Top skin of a robot's hinged lid, which carries a camera head on a pedestal.

- Datum: the lid's centre and its lower edge; x to the rear, sizes in mm.
- Lower edge: 602 long and 384 wide, including two 2 mm side plates.
- Hinges: on an upright face at x -301, four M4 screws at y ±99 and ±173, 18 up.
- Lock: 19 mm thread, at x 282, 50 up, its axis leaning 18.4° to the rear.
- Pedestal: 256 square, on a level face 56 up; six M6 screws at x -85, 0, 85 and y ±112. Cables and hands pass up inside, and a tool at x -56, y 56.
- Stop button, 22 mm, at x -202. Antennas, 16 mm, at x 222, y ±90.
- Pedestal and head weigh about 15 kg. Lifting the robot by them pulls with 525 N; ribs below share the load.
- 60 a year, no press tools.

All the faces asked for are flat and run straight across the lid, so one sheet with four parallel folds makes them: upright front, slope, level top, rear slope and upright rear. The rear slope falls 13 mm in 39, which is the lock's 18.4°, so the lock sits square on the sheet.

The sheet is 5052 aluminium, 2 mm thick. It is light, and folds at an inside radius of 2 mm. It is 380 mm wide, and the two side plates make up the 384. The ribs share the pedestal's pull, so the skin needn't be thicker.

All openings are laser cut. The hinge holes are 5.4 mm, for pressed-in M4 nuts, since 2 mm of aluminium holds no useful thread. The middle opening is 150 mm square with 20 mm corners: it reaches 75 mm from the centre, past the tool's way at 56, and stays well inside the pedestal's screws. Left sharp from the laser, its edges would cut the hands and chafe the cables that pass there, so both edges, above and below, are broken by 0.3 mm.

The model, in build123d:

```python
"""Lid wrap. Heights (z) count from the ground under the robot; the lid's lower edge, the brief's datum, is at z 347.7."""

import math
from build123d import *

SHEET, BEND = 2, 2  # thickness and inside radius
EDGE_BREAK = 0.3  # on the middle opening's edges, where hands and cables pass
FENDER_X = 334
DECK_X = 302
DECK_Z = 345
NOSE_Z = 320
SKIRT_Z = 260
FENDER = [(FENDER_X, SKIRT_Z), (FENDER_X, NOSE_Z), (DECK_X, DECK_Z), (-DECK_X, DECK_Z), (-FENDER_X, NOSE_Z), (-FENDER_X, 280), (-320, 266)]
LID_X, LID_Y, LID_Z, LID_FOOT = 301, 192, 404, 347.7
LID = [(LID_X, LID_FOOT), (LID_X, 391), (262, LID_Z), (-265, LID_Z), (-LID_X, 381), (-LID_X, LID_FOOT)]
LID_OPENING = 150
HINGE_Y = 136
KNUCKLE_R = 4.5
HINGE_PITCH = 74
HINGE_ROW = 18
LOCK_X = 282
STOP_BUTTON = (-202, 0)
ANTENNAS = [(222, -90), (222, 90)]
PEDESTAL_SCREWS = [(x, y) for y in (-112, 112) for x in (-85, 0, 85)]
CLEAR = {3: 3.4, 4: 4.5, 5: 5.5, 6: 6.6, 8: 9}
CLINCH = {4: (5.4, 7.9, 2), 5: (6.4, 8.7, 2)}  # shank, body, height
UP = (Align.CENTER, Align.CENTER, Align.MIN)


def facing(origin, normal, x_dir=None):
    """A plane to work on, its normal out of the material."""
    return Plane(origin=origin, z_dir=normal, x_dir=x_dir or ((0, 1, 0) if abs(normal[0]) > 0.99 else (1, 0, 0)))


def level(z):
    return Plane.XY.offset(z)


def eased(corners):
    """Start, crown and end of each corner (u, v); a third number rounds the corner, or chamfers it if negative."""
    points, path = [Vector(c[0], c[1]) for c in corners], []
    for k, corner in enumerate(corners):
        here, size = points[k], corner[2] if len(corner) > 2 else 0
        back, on = (points[k - 1] - here).normalized(), (points[(k + 1) % len(points)] - here).normalized()
        half = math.radians(back.get_angle(on)) / 2
        cut = size / math.tan(half) if size > 0 else -size
        path.append((here + back * cut, here + (back + on).normalized() * (size / math.sin(half) - size) if size > 0 else None, here + on * cut))
    return path


def outline(corners, plane=Plane.XY):
    path = eased(corners)
    with BuildSketch(plane) as sketch:
        with BuildLine():
            for k, (start, crown, end) in enumerate(path):
                if (path[k - 1][2] - start).length > 1e-6:
                    Line(path[k - 1][2], start)
                if crown is not None:
                    ThreePointArc(start, crown, end)
                elif (end - start).length > 1e-6:
                    Line(start, end)
        make_face()
    return sketch.sketch


def folded(corners, t=SHEET, r=BEND, plane=Plane.XZ):
    """The edge of a folded sheet: one face runs through the corners, the metal lies to their left. A third number is a bend's own inside radius."""
    points = [Vector(c[0], c[1]) for c in corners]
    lefts = [Vector(0, 0, 1).cross(b - a).normalized() for a, b in zip(points, points[1:])]
    near, far = [], []
    for k, p in enumerate(points):
        a, b = lefts[max(k - 1, 0)], lefts[min(k, len(lefts) - 1)]
        q, inside = p + (a + b) * (t / (1 + a.dot(b))), corners[k][2] if len(corners[k]) > 2 else r
        radii = (0, 0) if k in (0, len(points) - 1) else (inside + t, inside) if a.cross(b).Z > 0 else (inside, inside + t)
        near.append((p.X, p.Y, radii[0]))
        far.append((q.X, q.Y, radii[1]))
    return outline(near + far[::-1], plane)


def slab(plane, w, h, r=0, at=(0, 0)):
    with BuildSketch(plane) as sketch:
        with Locations(at):
            RectangleRounded(w, h, r) if r else Rectangle(w, h)
    return sketch.sketch


def posts(plane, spots, d, height, mode=Mode.ADD):
    with Locations(*[plane.location * Pos(*spot) for spot in spots]):
        Cylinder(d / 2, height, align=UP, mode=mode)


def holes(plane, spots, d, depth):
    posts(plane.offset(-depth), spots, d, depth, Mode.SUBTRACT)


def slope_plane(a, b):
    """The outer face of a fold from corner a down to corner b (x, z): origin at a, x down the slope."""
    along = Vector(b[0] - a[0], 0, b[1] - a[1]).normalized()
    return Plane(origin=(a[0], 0, a[1]), x_dir=along, z_dir=Vector(-along.Z, 0, along.X) * math.copysign(1, along.X))


NOSE = slope_plane(FENDER[3], FENDER[4])
TAIL = slope_plane(LID[2], LID[1])
LOCK = TAIL.shift_origin(TAIL.origin + TAIL.x_dir * ((LOCK_X - LID[2][0]) / TAIL.x_dir.X))
HINGE_X = -LID_X - KNUCKLE_R
HINGE_Z = DECK_Z + (KNUCKLE_R - (HINGE_X + DECK_X) * NOSE.z_dir.X) / NOSE.z_dir.Z
HINGE_HOLES = [side * HINGE_Y + k * HINGE_PITCH / 2 for side in (-1, 1) for k in (-1, 1)]
LID_FRONT = facing((-LID_X, 0, HINGE_Z), (-1, 0, 0), (0, -1, 0))

with BuildPart() as wrap:
    extrude(folded(LID), LID_Y - SHEET, both=True)
    holes(level(LID_Z), [STOP_BUTTON], 22.3, SHEET)
    holes(level(LID_Z), ANTENNAS, 16.2, SHEET)
    holes(level(LID_Z), PEDESTAL_SCREWS, CLEAR[6], SHEET)
    extrude(slab(level(LID_Z), LID_OPENING, LID_OPENING, 20), -SHEET, mode=Mode.SUBTRACT)
    rims = [e for e in wrap.edges() if max(abs(e.center().X), abs(e.center().Y)) < LID_OPENING / 2 + 1 and e.bounding_box().size.Z < 1]
    chamfer(rims, EDGE_BREAK)  # the opening's upper and lower edges
    holes(LID_FRONT, [(y, HINGE_ROW) for y in HINGE_HOLES], CLINCH[4][0], SHEET)
    holes(LOCK, [(0, 0)], 19.2, SHEET)

result = wrap.part
```
